Bones and peel must be kept out of a stockpot's outlet. Please design the loose plate that does it, 300 a year.

Heights are from the underside of the pot's base. The wall is 171 mm inside radius, and its bottom corner ends 10 mm up. The outlet is centred 48 mm up, with a rounded mouth of 30 mm radius. Two rails on the wall have lips covering from 36 to 44 mm either side of the outlet, measured along the wall, with a slot of about 2 mm behind them. Outside the lips the rails' upper ends, 80 mm up, can carry the plate's weight.

Nothing over 5 mm may pass. The tap's port beyond is 146 mm² and must remain the narrowest place, even partly clogged. Cooks lift the plate out with a finger or a hook to wash it. The stock is hot and slightly acid.

The plate must slide behind the lips, follow a round wall and still have something to pull on. I cut it from 1 mm copper by laser, bend it and tin it.

It reaches 44 mm to each side and starts 12 mm up, clear of the corner. A hexagon of 61 holes, 4 mm across, covers the outlet: 766 mm², five times the port, so most of them can clog before they throttle it. The webs are 2.5 mm.

The middle 32 mm stays flat, because the lifting ear can't be bent cleanly from a curved sheet. The two wings are rolled to 100 mm radius. This keeps the plate within 3 mm of the wall, so nothing large gets round behind it.

Lugs 7 mm wide rest on the rails' upper ends and stop the plate above the corner. The ear is 28 mm wide, turns inward at the top on a 2 mm radius, and has a 20 mm hole for the finger or hook. The lower corners are rounded to 8 mm to lead it into the rails.

CAD program (CadQuery, mm):

```python
"""Grating. The origin is on the pot's axis, level with its lower edge."""

from math import cos, radians, sin, sqrt
import cadquery as cq

POT_R = 173
POT_T = 2
BORE_R = POT_R - POT_T
OUTLET_Z = 48
STRIP_T, GRATING_Z, GRATING_W, GRATING_H, GRATING_PLAY = 1, 12, 88, 78, 0.3
SPINE_W, WING_R, LUG_W, GRATING_LEAD, GRATING_CORNER = 32, 100, 7, 8, 1.5
EAR_W, EAR_RISE, EAR_BEND, EAR_REACH, FINGER_D = 28, 6, 2, 18, 20
HOLE_D, HOLE_PITCH, HOLE_RINGS = 4, 6.5, 4
WING_Y = sqrt((BORE_R - GRATING_PLAY - WING_R) ** 2 - (SPINE_W / 2) ** 2)
RAIL_L = 64
LUG_Z = OUTLET_Z + RAIL_L / 2 - GRATING_Z


def on_grating(run, z=0):
    """A plane in the middle of the grating's sheet, so far along it from its centre line."""
    flat, mid_r = max(-SPINE_W / 2, min(run, SPINE_W / 2)), WING_R - STRIP_T / 2
    angle = (run - flat) / mid_r
    return cq.Plane(
        origin=(flat + mid_r * sin(angle), -WING_Y - mid_r * cos(angle), z),
        xDir=(cos(angle), sin(angle), 0),
        normal=(sin(angle), -cos(angle), 0),
    )


def grating_outline(edge, lug):
    """The plate up to the ear's bend, from the half widths of its edge and its lugs."""
    side = [(edge, 0), (edge, LUG_Z), (lug, LUG_Z), (lug, GRATING_H), (EAR_W / 2, GRATING_H), (EAR_W / 2, GRATING_H + EAR_RISE)]
    return (
        cq.Workplane("XZ")
        .polyline(side + [(-x, y) for x, y in side[::-1]])
        .close()
        .extrude(POT_R)
        .edges("|Y").edges(">>Z[1] or >>Z[2]").fillet(GRATING_CORNER)
        .edges("|Y").edges("<Z").fillet(GRATING_LEAD)
    )


def ear_outline(plane, reach):
    """The ear from its bend, with the finger hole at reach."""
    return (
        plane.moveTo(-EAR_W / 2, 0)
        .lineTo(EAR_W / 2, 0)
        .lineTo(EAR_W / 2, reach)
        .threePointArc((0, reach + EAR_W / 2), (-EAR_W / 2, reach))
        .close()
        .moveTo(0, reach)
        .circle(FINGER_D / 2)
    )


def grating_rows():
    """The hexagon of holes over the outlet: (first x, height, number of holes) for each row."""
    counts = {row: 2 * HOLE_RINGS + 1 - abs(row) for row in range(-HOLE_RINGS, HOLE_RINGS + 1)}
    return [((1 - n) * HOLE_PITCH / 2, OUTLET_Z - GRATING_Z + row * HOLE_PITCH * sin(radians(60)), n) for row, n in counts.items()]


sheet = (
    cq.Workplane("XY", origin=(0, -WING_Y, 0))
    .slot2D(SPINE_W + 2 * WING_R, 2 * WING_R)
    .slot2D(SPINE_W + 2 * (WING_R - STRIP_T), 2 * (WING_R - STRIP_T))
    .extrude(GRATING_H + EAR_RISE)
)
plate = sheet.intersect(
    grating_outline(on_grating(GRATING_W / 2).origin.x, on_grating(GRATING_W / 2 + LUG_W).origin.x)
)

bend_y, bend_z = EAR_BEND + STRIP_T - WING_R - WING_Y, GRATING_H + EAR_RISE
bend = (
    cq.Workplane("XY", origin=(0, bend_y, bend_z))
    .center(0, -EAR_BEND - STRIP_T / 2)
    .rect(EAR_W, STRIP_T)
    .revolve(90, (0, EAR_BEND + STRIP_T / 2, 0), (-1, EAR_BEND + STRIP_T / 2, 0))
)
ear = ear_outline(cq.Workplane("XY", origin=(0, bend_y, bend_z + EAR_BEND)), EAR_REACH).extrude(STRIP_T)

planes = [on_grating(x + k * HOLE_PITCH, z) for x, z, n in grating_rows() for k in range(n)]
holes = cq.Compound.makeCompound(
    [
        cq.Solid.makeCylinder(HOLE_D / 2, 4 * STRIP_T, plane.toWorldCoords((0, 0, -2 * STRIP_T)), plane.zDir)
        for plane in planes
    ]
)

result = plate.union(bend).union(ear).cut(cq.Workplane(obj=holes))
```
